The pilot's camera sits in the nose of a small drone, in a holder that hangs from the main plate on rubber dampers. Design that holder. Sizes in mm: x aft and y right from the craft's centre, z up from the plate's underside.

1. Damper necks, 3 across and 1.5 long, at (-62.7, ±17.6) and (-42.5, ±17.6). The holder's upper face there lies at z -4.5.
2. Camera: 20 wide, about 10 g, with two M2 screws in each side, 6 apart. Its pivot is at x -58.9, z 4.
3. It tilts by at least 40 degrees and is locked by its screws.
4. The plate has an opening 28.8 wide, forward of x -44.5. Another plate hangs over part of it at z 9.5.
5. The nose hits things first: the holder should give, not break.
6. 6,000 a year.

A holder that should give in a crash suggests TPU, and its shape suits a mould with a slide on each side.

Two cheeks, 2.1 thick at the foot, rise through the plate's opening with 2.2 free on each side, and stop at z 6.9. They stand 20.2 apart at the foot and slightly more at the top, for draft; the M2 screws draw them onto the camera. Each cheek has a 2 mm pivot hole and an arc slot of 6 radius, which gives 45 degrees of tilt. The slides form both.

Flanges reach out from the cheeks to the dampers, and a bar behind the camera joins them into a U that is open at the front. The flanges are 4 deep for stiffness, but hollow from below. That leaves a 1.5 web, which is what the dampers' necks take.

CAD program (FreeCAD, mm):

```python
"""Camera cradle. z = 0 lies 31 below the main plate's underside."""

import math
import FreeCAD as App
import Part
from FreeCAD import Vector

DIAGONAL = 124
DRAFT = 1.5
M2 = 2
GUARD_Z = 10.5
BOSS_H = 6.5
POST_SOCKET = 1
POST_L = 15
POST_Z = GUARD_Z + BOSS_H - POST_SOCKET
PLATE_Z = POST_Z + POST_L
SMALL_DAMPERS = [(x, s * 17.6) for x in (-62.7, -42.5) for s in (-1, 1)]
SMALL_H = 4.5
SMALL_NECK = 3
CRADLE_TOP, CRADLE_H, CRADLE_WEB, CRADLE_CHIN = PLATE_Z - SMALL_H, 4, 1.5, 2.6
CAMERA_W, CHEEK_T = 20.2, 2.1  # takes a standard 20 mm flight camera
CRADLE = [(-44, CAMERA_W / 2, 1), (-69.6, CAMERA_W / 2, 0.5), (-69.6, 12.2, 0.5), (-66.6, 15.6, 1), (-66.6, 19.4, 1.5), (-64.5, 21.5, 1.5), (-59.3, 21.5, 1.5), (-56, 17.7, 1.5), (-49.3, 17.7, 1.5), (-46, 21.5, 1.5), (-40.6, 21.5, 1.5), (-38.6, 19.4, 1.5), (-38.6, 13, 2), (-40.5, 10, 2)]
CRADLE_HOLLOW = [(-65.3, 11.6, 1), (-65.3, 20.2, 2.4), (-59.9, 20.2, 2), (-56.6, 16.3, 2), (-48.7, 16.3, 2), (-45.4, 20.2, 2), (-39.9, 20.2, 2.4), (-39.9, 11.6, 2.4)]
CHEEK = [(-70.4, CRADLE_TOP, 0), (-67.7, 33.2, 5), (-65, 35.7, 6), (-58.5, 38.4, 6), (-53, 36.2, 5), (-51, CRADLE_TOP, 0)]  # x, z
TILT_X, TILT_Z, TILT_R, TILT_FROM, TILT_RANGE = -58.9, 35, 6, 228, 45


def outline(corners, z=0, inset=0):
    """A wire at height z through corners (x, y, radius), moved inward by inset."""
    if sum(a[0] * b[1] - b[0] * a[1] for a, b in zip(corners, corners[1:] + corners[:1])) < 0:
        corners = corners[::-1]
    up = Vector(0, 0, 1)
    points, arcs = [Vector(c[0], c[1], z) for c in corners], []
    for k, corner in enumerate(corners):
        here, radius = points[k], corner[2]
        back = (points[k - 1] - here).normalize()
        on = (points[(k + 1) % len(points)] - here).normalize()
        half = math.acos(max(-1, min(1, back.dot(on)))) / 2
        reach = radius / math.tan(half)
        side_in, side_out = back.cross(up), up.cross(on)
        middle = None
        if radius:
            middle = here + (back + on).normalize() * (radius / math.sin(half) - radius)
            middle = middle + (side_in + side_out).normalize() * inset
        arcs.append((here + back * reach + side_in * inset, middle, here + on * reach + side_out * inset))
    edges = []
    for (start, middle, end), following in zip(arcs, arcs[1:] + arcs[:1]):
        if middle is not None:
            edges.append(Part.Arc(start, middle, end).toShape())
        if (following[0] - end).Length > 1e-6:
            edges.append(Part.LineSegment(end, following[0]).toShape())
    return Part.Wire(edges)


def drafted(corners, z, height):
    """A solid from the outline at z that narrows by DRAFT over height."""
    inset = abs(height) * math.tan(math.radians(DRAFT))
    return Part.makeLoft([outline(corners, z), outline(corners, z + height, inset)], True, True)


def flipped(corners):
    """The same corners on the other side of the centre line."""
    return [(x, -y, *rest) for x, y, *rest in reversed(corners)]


def both_sides(corners):
    return corners + [c for c in flipped(corners) if c[1]]


def along_y(y):
    """A placement that stands an XY profile up in x and z, extruded toward -y."""
    return App.Placement(Vector(0, y, 0), App.Rotation(Vector(1, 0, 0), 90))


def cradle_holes(y, depth):
    """Pivot hole and arc slot for the flight camera's M2 side screws."""
    pivot = Vector(TILT_X, TILT_Z, 0)

    def polar(radius, angle):
        a = math.radians(angle)
        return Vector(radius * math.cos(a), radius * math.sin(a), 0)

    first, last = TILT_FROM, TILT_FROM + TILT_RANGE
    mid = (first + last) / 2
    near, far = TILT_R - M2 / 2, TILT_R + M2 / 2
    slot = Part.Wire([
        Part.Arc(pivot + polar(far, first), pivot + polar(far, mid), pivot + polar(far, last)).toShape(),
        Part.Arc(pivot + polar(far, last), pivot + polar(TILT_R, last) + polar(M2 / 2, last + 90), pivot + polar(near, last)).toShape(),
        Part.Arc(pivot + polar(near, last), pivot + polar(near, mid), pivot + polar(near, first)).toShape(),
        Part.Arc(pivot + polar(near, first), pivot + polar(TILT_R, first) + polar(M2 / 2, first - 90), pivot + polar(far, first)).toShape(),
    ])
    holes = Part.makeCylinder(M2 / 2, depth, pivot).fuse(Part.Face(slot).extrude(Vector(0, 0, depth)))
    return holes.transformed(along_y(y).toMatrix())


inner, high = CAMERA_W / 2, max(z for _, z, _ in CHEEK)
holes = cradle_holes(CAMERA_W, 2 * CAMERA_W)

cheek = Part.Face(outline(CHEEK)).extrude(Vector(0, 0, CAMERA_W))
cheek = cheek.transformed(along_y(CAMERA_W).toMatrix())
section = Part.makePolygon([
    Vector(0, inner, CRADLE_TOP),
    Vector(0, inner + CHEEK_T, CRADLE_TOP),
    Vector(0, inner + CHEEK_T - 0.2, high),
    Vector(0, inner + 0.2, high),
    Vector(0, inner, CRADLE_TOP),
])
cheek = cheek.common(Part.Face(section).extrude(Vector(-DIAGONAL, 0, 0)))

cradle = drafted(both_sides(CRADLE), CRADLE_TOP, -CRADLE_H)
front, bottom = min(x for x, _, _ in CRADLE), CRADLE_TOP - CRADLE_H
chin = Part.makePolygon([
    Vector(front + CRADLE_CHIN, -CAMERA_W, bottom),
    Vector(front, -CAMERA_W, bottom + CRADLE_CHIN),
    Vector(front - CRADLE_CHIN, -CAMERA_W, bottom),
    Vector(front, -CAMERA_W, bottom - CRADLE_CHIN),
    Vector(front + CRADLE_CHIN, -CAMERA_W, bottom),
])
cradle = cradle.cut(Part.Face(chin).extrude(Vector(0, 2 * CAMERA_W, 0)))  # bevels the cheeks' lower front corners
cradle = cradle.multiFuse([cheek, cheek.mirror(Vector(0, 0, 0), Vector(0, 1, 0))]).removeSplitter()
cradle = cradle.cut(holes)
for corners in (CRADLE_HOLLOW, flipped(CRADLE_HOLLOW)):
    cradle = cradle.cut(drafted(corners, bottom, CRADLE_H - CRADLE_WEB))
for x, y in SMALL_DAMPERS:
    cradle = cradle.cut(Part.makeCylinder(SMALL_NECK / 2, CRADLE_H, Vector(x, y, bottom)))

result = cradle.removeSplitter()
Part.show(result)
```
